A set of thrust bearings carries the ball screw in each leg of a motion platform. This part keeps their outer rings in the housing.
- The outer rings measure 90 mm outside and 68.2 inside; the inner rings, 68 outside, turn with the screw and mustn't be touched.
- The housing has an M95 × 2 thread above the bearings, and a floor 15 mm above their top face. A crush ring, 97 × 57 mm, stands level with that floor, over the thread, and needs support from below.
- The 50 mm screw turns through the middle.
- In service the bearings push up with 25 kN. When the leg hits its lower stop, they push up with 82 kN while the crush ring presses down with 87 kN.
- It is tightened from above, deep inside the housing.
- 216 a year.

At the lower stop this nut is squeezed between bearings and crush ring, so its faces matter more than its thread. I turn it from C45 hollow bar, 15 mm high, so that its top lies flush with the housing's floor and carries the crush ring, all but a narrow outer rim.

Underneath, a recess 76 mm across and 2 deep clears the turning inner ring. The remaining face, 76 to 89 mm, presses only on the outer ring: 82 kN on 1,685 mm² is 49 MPa. The bore is 56 mm, which leaves 3 mm round the screw and still carries the crush ring right to its inner edge.

Nothing may stand above the top face, so there are no slots or flats for a spanner outside. Four 5 mm holes, 6 deep on an 80 mm circle, take a pin spanner from above.

The part in CadQuery (millimetres):

```python
"""Ring nut."""

import math
import cadquery as cq


def polar(d, angles):
    return [(d / 2 * math.cos(math.radians(a)), d / 2 * math.sin(math.radians(a))) for a in angles]


THRUST_D = 90
RING_THREAD, RING_H, RING_BORE = 95, 15, 56  # the ring nut over the thrust bearings
RING_PINS = polar(80, range(0, 360, 90))  # for a pin spanner
RING_OUTSIDE = [(THRUST_D - 1, 0), (THRUST_D - 1, 2.5), (RING_THREAD - 3, 2.5), (RING_THREAD, 4), (RING_THREAD, RING_H - 1.5), (RING_THREAD - 3, RING_H)]
RING_INSIDE = [(76, 0), (76, 2), (RING_BORE, 2), (RING_BORE, RING_H)]


nut = (
    cq.Workplane("XZ")
    .polyline([(d / 2, z) for d, z in RING_OUTSIDE + RING_INSIDE[::-1]])
    .close()
    .revolve(360, (0, 0, 0), (0, 1, 0))
    .faces(">Z")
    .workplane(origin=(0, 0, RING_H))
    .pushPoints(RING_PINS)
    .hole(5, 6)
)

result = nut
```
